This enclosure body holds the mains supply and controls of a welding positioner; a separate hood closes it. It hangs beside the frame on four M6 spacers of plastic, which keep welding current in the frame off the box's earth wire. They lie, rearward and up from the tilt axis, at (-19, -178), (81, -178), (-19, -46) and (71, -46) mm. Turning work sweeps past 100 mm in front of that axis. The front carries six controls with 12 mm necks, up to 19 mm wide and standing out 22 mm, a potentiometer with a 7 mm neck and a timer with a 45 mm square cut-out, 100 mm deep. The rear takes a 27.5 x 32 mm mains inlet and two 12 mm sockets, and the side toward the frame a 16 mm socket. An M4 stud, shot on inside the back before the coat, takes the earth leads of inlet, supply and hood. Inside go a 129 x 97 x 30 mm supply with M3 threads at 105 x 77 and an 80 x 112 mm circuit board with holes at 62 x 104. They give off some 20 W. 400 a year.

Everything wired should sit on one piece, so the hood can come off with nothing but its earth lead. Side wall, front panel, back and floor are therefore folded from one 1.5 mm DC01 blank; the top and outer side stay open for wiring.

The body is 98.5 mm wide, 245 deep and 195 high. Three columns of controls, 24.5 mm apart, leave 5.5 mm between 19 mm switches. The timer and the board lie one behind the other, 212 mm of the depth, and the supply stands on the side wall. The panel lies 60 mm in front of the tilt axis, so the controls stay 18 mm behind the turning work.

Holes for necks are 0.3 mm over size, for the coat. Two 16 mm lips take pressed nuts for the hood and stiffen the open edges. Eight 50 x 3 mm slots in the floor let cool air in.

The model, in build123d:

```python
"""Control box. The wall beside the frame, with panel, back, floor and the hood's upper lip folded from it; the lower lip is folded from the floor.
The origin is the lower front corner on the frame's side: x toward the frame, y rearward, z up. The tilt axis lies at y = 60, z = 223."""

from build123d import *

CLEAR = {3: 3.4, 4: 4.5, 5: 5.5, 6: 6.6, 8: 9}
CLINCH_NUT = {4: (5.4, 7.9, 2), 6: (8.7, 11, 4)}  # hole, body, height
TUBE = 40
PAD_T = 4
INNER_X = 148
PLATE_T = 4
PIVOT_UP = 250  # above the feet
PIVOT_Z = PAD_T + TUBE + PIVOT_UP
SPACER_L = 30
SPACER_AT = [(-19, -178), (81, -178), (-19, -46), (71, -46)]
BOX_W, BOX_D, BOX_H, SHEET_T, SHEET_R = 98.5, 245, 195, 1.5, 1.5
BOX_AT = (-INNER_X - PLATE_T - SPACER_L, -60, 71)
LIP_W, LIP_IN, LIP_SCREW, LIP_SCREWS_Y = 16, 8, 10, (25, 220)
PANEL_X, PANEL_STEP, ROW_Z, KNOB_Z, TIMER_Z = -50, 24.5, (162, 118), 86, 41.5
LAMP_AT, RESET_AT, POWER_AT = [(PANEL_X + k * PANEL_STEP, ROW_Z[0]) for k in (-1, 0, 1)]
MODE_AT, LOCK_AT, WAY_AT = [(PANEL_X + k * PANEL_STEP, ROW_Z[1]) for k in (-1, 0, 1)]
PANEL_PLAY = 0.3  # of threaded necks in their coated holes
PANEL_HOLE, POT_HOLE, POT_TAB, TIMER_CUT = 12 + PANEL_PLAY, 7 + PANEL_PLAY, 7.8, 45  # the timer's cut-out is DIN 48 x 48
LINK_SOCKET_AT, PEDAL_SOCKET_AT = (-22, 68), (-60, 68)
MOTOR_SOCKET_AT = (218, 164)  # in the wall beside the frame
INLET_AT, INLET_CUT = (-66, 150), (27.5, 32)  # IEC 60320 C14
GX16, GX12 = (16, 13.2, 11.5, 19, 39, 7), (12, 9.6, 9.5, 15, 34, 5)  # thread, bore, nose, ring, plug's length, cable
SUPPLY_HOLES = (105, 77)
SUPPLY_AT = (112, 118)
BOARD_HOLES = (62, 104)
BOARD_AT = (-50, 178)
VENT_W = 3
VENT_L = 50
VENT_STEP = 8
VENTS = 8
VENT_LOW_Y = 80
STANDOFF_HOLE = 4.2


def grid_of(size, at=(0, 0)):
    """The four corners of a hole pattern."""
    return [(at[0] + i * size[0] / 2, at[1] + j * size[1] / 2) for i in (-1, 1) for j in (-1, 1)]


def rounded(points):
    """A polygon; a third number at a corner is its radius."""
    with BuildSketch(mode=Mode.PRIVATE) as outline:
        with BuildLine():
            Polyline(*[p[:2] for p in points], close=True)
        make_face()
        for x, y, r in [p for p in points if len(p) > 2]:
            fillet(outline.vertices().sort_by_distance((x, y, 0))[0], r)
    return outline.sketch


def folded(plane, start, end, outline, t, r):
    """A flange that is folded up from the line start to end, with the sheet on its left. Its outline is (along the line, height over the sheet's underside)."""
    a, b = plane.from_local_coords(start), plane.from_local_coords(end)
    edge = Plane(a, x_dir=b - a, z_dir=plane.z_dir)
    with BuildPart(mode=Mode.PRIVATE) as flange:
        with BuildSketch(Plane.YZ):
            with Locations((0, r + t)):
                Circle(r + t)
                Circle(r, mode=Mode.SUBTRACT)
            Rectangle(r + t, r + t, align=(Align.MAX, Align.MIN), mode=Mode.INTERSECT)
        extrude(amount=(b - a).length)
        extrude(Plane.XZ.offset(r) * rounded(outline), amount=t, dir=(0, -1, 0))
    return edge * flange.part


BOX_WALL = Plane((0, 0, 0), x_dir=(0, 0, 1), z_dir=(-1, 0, 0))  # x up, y rearward
BOX_FLOOR = Plane.XY
SPACER_HOLES = [(y - BOX_AT[1], PIVOT_Z + z - BOX_AT[2]) for y, z in SPACER_AT]
HOOD_SCREWS = [Pos(-LIP_SCREW, y, BOX_H + SHEET_T) for y in LIP_SCREWS_Y] + [Pos(-BOX_W - SHEET_T, y, LIP_SCREW) * Rot(Y=-90) for y in LIP_SCREWS_Y]

bend = SHEET_R + SHEET_T
high, deep, lip_l = BOX_H - 2 * bend, BOX_D - 2 * bend, BOX_D - 2 * LIP_IN
end = [(-bend, bend), (high + bend, bend), (high + bend, BOX_W, bend), (-bend, BOX_W, bend)]
floor = [(-1, bend), (deep + 1, bend), (deep + 1, BOX_W - bend), (-1, BOX_W - bend)]
lip = lambda length: [(0, bend), (length, bend), (length, LIP_W, 2), (0, LIP_W, 2)]
with BuildPart() as box:
    with BuildSketch(Plane.YZ):
        with Locations((BOX_D / 2, BOX_H / 2)):
            Rectangle(deep, high)
        with Locations(SPACER_HOLES):
            Circle(CLEAR[6] / 2, mode=Mode.SUBTRACT)
        with Locations(grid_of(SUPPLY_HOLES, SUPPLY_AT)):
            Circle(CLEAR[3] / 2, mode=Mode.SUBTRACT)
        with Locations(MOTOR_SOCKET_AT):
            Circle((GX16[0] + PANEL_PLAY) / 2, mode=Mode.SUBTRACT)
    extrude(amount=-SHEET_T)
    add(folded(BOX_WALL, (bend, bend), (BOX_H - bend, bend), end, SHEET_T, SHEET_R))
    add(folded(BOX_WALL, (BOX_H - bend, BOX_D - bend), (bend, BOX_D - bend), end, SHEET_T, SHEET_R))
    add(folded(BOX_WALL, (bend, BOX_D - bend), (bend, bend), floor, SHEET_T, SHEET_R))
    add(folded(BOX_WALL, (BOX_H - bend, LIP_IN), (BOX_H - bend, BOX_D - LIP_IN), lip(lip_l), SHEET_T, SHEET_R))
    add(folded(BOX_FLOOR, (bend - BOX_W, BOX_D - LIP_IN), (bend - BOX_W, LIP_IN), lip(lip_l), SHEET_T, SHEET_R))
    with BuildSketch(Plane.XZ):  # panel
        with Locations(LAMP_AT, RESET_AT, POWER_AT, MODE_AT, LOCK_AT, WAY_AT):
            Circle(PANEL_HOLE / 2)
        with Locations((PANEL_X, KNOB_Z)):
            Circle(POT_HOLE / 2)
            with Locations((0, -POT_TAB)):
                Circle(1.5)
        with Locations((PANEL_X, TIMER_Z)):
            Rectangle(TIMER_CUT, TIMER_CUT)
    extrude(amount=-SHEET_T, mode=Mode.SUBTRACT)
    with BuildSketch(Plane.XZ.offset(-BOX_D)):  # back
        with Locations(LINK_SOCKET_AT, PEDAL_SOCKET_AT):
            Circle((GX12[0] + PANEL_PLAY) / 2)
        with Locations(INLET_AT):
            RectangleRounded(*INLET_CUT, 1.5)
    extrude(amount=SHEET_T, mode=Mode.SUBTRACT)
    with BuildSketch(BOX_FLOOR):
        with Locations(grid_of(BOARD_HOLES, BOARD_AT)):
            Circle(STANDOFF_HOLE / 2)
        with Locations((PANEL_X, VENT_LOW_Y)):
            with GridLocations(0, VENT_STEP, 1, VENTS):
                SlotOverall(VENT_L, VENT_W)
    extrude(amount=SHEET_T, mode=Mode.SUBTRACT)
    with Locations([place * Pos(Z=-SHEET_T) for place in HOOD_SCREWS]):
        Hole(CLINCH_NUT[4][0] / 2, SHEET_T)

result = box.part
```
